A 25 mm pin joins the cylinder to a jaw lever on a log grapple. A flat flag on the pin's end keeps it from turning and from coming out. The flag needs a firm seat and a thread on the lever, and this part provides them.

Interfaces, from the pin's axis:

- the lever: 6 mm hard plate, rounded to 30 mm radius about the pin
- the flag: 6 mm thick, with its M8 × 16 screw 42 mm from the axis and a 1.6 mm washer under the head
- the pin itself, which passes through

The pin can try to turn with 170 N m when the cylinder and link are both at full load. The grapple is used outdoors, and the screw is undone for service. We need 600 a year, two a grapple.

The screw reaches 8.4 mm past the washer and flag. The lever is thinner than that, and its hard plate is slow to tap. A separate pad of 10 mm S355 takes the whole thread, is easy to tap and welds to the lever.

At 42 mm, 170 N m puts 4 kN across the screw. Over 8 × 8.4 mm the thread's wall bears about 60 MPa, which S355 takes easily.

The pad is a teardrop, laser cut: 25 mm radius round the pin, narrowing to 12 mm round the screw. The large end stays 5 mm inside the lever's edge, which leaves a ledge for the fillet weld. Its 25 mm hole is finished to the pin's size, so the pad also lengthens the pin's support by 10 mm. The screw hole is shown at the thread's full 8 mm; it is drilled smaller and tapped M8.

The model, in CadQuery:

```python
"""Flag pad."""

import math
import cadquery as cq

M8 = 8
PIN_D = 25
FLAG_ARM = 42
FLAG_TAIL = 12
PAD_T = 10
PAD_R = 25

radius = PAD_R
thickness = PAD_T
bore = PIN_D
screw = M8

# Direction from each centre to its tangent points
angle = math.acos((radius - FLAG_TAIL) / FLAG_ARM)
c, s = math.cos(angle), math.sin(angle)

result = (
    cq.Workplane("XY")
    .moveTo(radius * c, -radius * s)
    .lineTo(FLAG_ARM + FLAG_TAIL * c, -FLAG_TAIL * s)
    .threePointArc((FLAG_ARM + FLAG_TAIL, 0), (FLAG_ARM + FLAG_TAIL * c, FLAG_TAIL * s))
    .lineTo(radius * c, radius * s)
    .threePointArc((-radius, 0), (radius * c, -radius * s))
    .close()
    .moveTo(0, 0)
    .circle(bore / 2)
    .moveTo(FLAG_ARM, 0)
    .circle(screw / 2)
    .extrude(thickness)
)
```
